- Gives a gear rack a straight seat on top of a welded steel beam, 4,500 long, with a 6 mm wall.
- The rack is 24 x 24 in section and 4,250 long in all. Its underside must lie 8 above the beam, level with the guide rails. Its back stands 36 in front of the beam's centre line, with the teeth facing rearward.
- M6 rack screws stand 9 from the back, at a pitch of 125, and reach 7 below the rack.
- Guide blocks pass with their edge 41 in front of the centre line.
- The pinion pushes with up to 1,050 N along the rack and 405 N against its back.
- The machining table takes 2,440 at a time.
- 60 beams a year.

A welded tube is neither flat nor straight enough for a rack, so the seat is cut after welding. The pad starts as S235 flat bar, welded on; after stress relief its seat is milled at 8 mm and a shoulder is left standing 3 high.

The shoulder lies behind the rack's back. It sets the line at assembly and takes the 405 N with which the pinion pushes the rack away, so the screws don't have to. It is 4 wide, which leaves 1 mm to the passing guide blocks.

The seat is 18 wide and stops 6 short of the tooth tips. That centres the screws on it. Seventeen M6 threads at 125 go right through the pad and on through the beam's wall under it, so the 7 mm of screw finds full thread and can't bottom.

Two pads of 2,125 end to end make up the 4,250, and each fits the table in one setting.

The part in FreeCAD (millimetres):

```python
"""Rack pad. Its origin is the middle of the seat's length and width, on the beam's top,
27 in front of the beam's centre line; +y points to the beam's front."""

import FreeCAD as App
import Part
from FreeCAD import Vector

DOWN = Vector(0, 0, -1)


def spaced(pitch, count, middle=0):
    return [middle + pitch * (k - (count - 1) / 2) for k in range(count)]


def shifted(points, by):
    return [p + by for p in points]


DATUM_W, DATUM_H = 4, 3  # the shoulder that a rail or a rack is pushed against, milled with its seat
RACK_HOLE_PITCH = 125
BIG = dict(rack_hole=9)  # sizes of the rack's drive


def rack_holes(drive, length):
    xs = spaced(RACK_HOLE_PITCH, round(length / RACK_HOLE_PITCH + 0.1), length / 2)
    return [Vector(x, drive["rack_hole"], 0) for x in xs]


PAD_H, RACK_PAD_W = 8, 18
RACK_PAD_L = 2125


def holes(points, way, d, depth):
    """Plain holes that start at the points and run along way."""
    return [Part.makeCylinder(d / 2, depth, p, way) for p in points]


def datum_pad(length, width, heights, screws, thread):
    """A seat along x, with a shoulder on its +y side."""
    (low, seat), y = heights, width / 2
    section = [(-y, low), (y + DATUM_W, low), (y + DATUM_W, seat + DATUM_H), (y, seat + DATUM_H), (y, seat), (-y, seat)]
    outline = Part.makePolygon([Vector(-length / 2, a, b) for a, b in [*section, section[0]]])
    pad = Part.Face(outline).extrude(Vector(length, 0, 0))
    return pad.cut(holes([Vector(p.x, p.y, seat) for p in screws], DOWN, thread, seat - low))


def make_rack_pad():
    screws = shifted(rack_holes(BIG, RACK_PAD_L), Vector(-RACK_PAD_L / 2, -RACK_PAD_W / 2, 0))
    return datum_pad(RACK_PAD_L, RACK_PAD_W, (0, PAD_H), screws, 6)


result = make_rack_pad()
Part.show(result)
```
